This is the right wall of a benchtop machine's chassis; 300 are needed a year. Measure y rearward and z up from the bench, in mm. The outer face is at x = 520. The front cover's outline runs through (y, z) = (78, 230), (43, 230), (-2, 168) and (88, 34), with 8 mm outside bends. A front cross ledge tops out at z = 218 and ends at y = 108. The rear panel starts at y = 824, and its top flange reaches forward to y = 796. The floor sheet, z = 34 to 36, butts on the inner face. A table rests at z = 218 with its edge at x = 508, and puts up to 300 N on this wall. A rotary switch needs a 76 mm round opening at (690, 135), and computer sockets need one 170 x 35 at (415, 77). A 120 mm fan in the opposite wall, at (242, 138), needs a finger-safe outlet here.

A flat wall with openings and one supporting edge suits sheet: 2 mm DC01, laser cut and folded once, then welded to its neighbours and powder coated. No tooling is needed at 300 a year.

The front edge repeats the cover's outline, including its 8 mm corners, so the two meet flush for welding. The top is folded inward into a 26 mm rim at z = 218. It reaches x = 494, so 14 mm of it lies under the table's edge, and it stiffens the wall. The rim runs from y = 113 to 794 and stops 2 mm short of the rear panel's flange. A relief 3 mm wide separates the fold from the front part, which stays upright beside the cross ledge.

The air outlet is a round field of eleven slots, 4 mm wide at 9 mm pitch and up to 110 long. They give about 40 cm² of opening and keep fingers out.

The part in CadQuery (millimetres):

```python
"""Right side."""

import math
import cadquery as cq

WALL, HALF_WIDTH, DEPTH = 2, 520, 826
INSIDE, BACK_Y = HALF_WIDTH - WALL, DEPTH - WALL
FLOOR_Z, TABLE_Z, TABLE_T = 34, 230, 12
RIM_Z = TABLE_Z - TABLE_T
WALL_TOP = RIM_Z - 2 * WALL
APRON = [(78, TABLE_Z), (43, TABLE_Z), (-2, 168), (88, FLOOR_Z), (110, FLOOR_Z)]
APRON_BEND, RIM, RIM_Y = 6, 26, (113, 794)
FAN_AT = (242, 138)
VENT_PITCH = 9
SWITCH_AT = (690, 135)
SWITCH_RECESS = 76
PORT_AT = (415, 77)
PORT = (170, 35)


def side_wall():
    """A side with the apron's outline, an inward rim for the table, and a round field of vents."""
    side = cq.Workplane("YZ", origin=(INSIDE, 0, 0))
    relief = [(RIM_Y[0], WALL_TOP), (RIM_Y[0], WALL_TOP - 3), (RIM_Y[0] - 3, WALL_TOP - 3), (RIM_Y[0] - 3, RIM_Z)]
    wall = (
        side.polyline([(APRON[0][0], RIM_Z), *APRON[:4], (BACK_Y, FLOOR_Z), (BACK_Y, WALL_TOP), *relief])
        .close()
        .extrude(WALL)
    )
    rounded = [(corner, APRON_BEND + WALL) for corner in APRON[1:4]] + [(corner, 1) for corner in relief[1:3]]
    for (y, z), radius in rounded:
        corner = cq.selectors.NearestToPointSelector((INSIDE + WALL / 2, y, z))
        wall = wall.edges("|X").edges(corner).fillet(radius)

    # the rim bends inward about an axis along y, with an inside radius of WALL
    bend_x, slant = HALF_WIDTH - 2 * WALL, math.sqrt(0.5)
    outer, inner = 2 * WALL, WALL
    rim = (
        cq.Workplane("XZ", origin=(0, RIM_Y[0], 0))
        .moveTo(HALF_WIDTH, WALL_TOP)
        .threePointArc((bend_x + outer * slant, WALL_TOP + outer * slant), (bend_x, RIM_Z))
        .lineTo(HALF_WIDTH - RIM, RIM_Z)
        .lineTo(HALF_WIDTH - RIM, RIM_Z - WALL)
        .lineTo(bend_x, RIM_Z - WALL)
        .threePointArc((bend_x + inner * slant, WALL_TOP + inner * slant), (INSIDE, WALL_TOP))
        .close()
        .extrude(-(RIM_Y[1] - RIM_Y[0]))
    )

    vents = side
    for k in range(-5, 6):
        length = 2 * round(math.sqrt(55**2 - (k * VENT_PITCH) ** 2))
        vents = vents.pushPoints([(FAN_AT[0], FAN_AT[1] + k * VENT_PITCH)]).slot2D(length, 4)
    return wall.union(rim).cut(vents.extrude(WALL))


switch = cq.Workplane("YZ", origin=(INSIDE, *SWITCH_AT)).circle(SWITCH_RECESS / 2).extrude(WALL)
port = cq.Workplane("YZ", origin=(INSIDE, *PORT_AT)).rect(*PORT).extrude(WALL).edges("|X").fillet(2)

result = side_wall().cut(switch).cut(port)
```
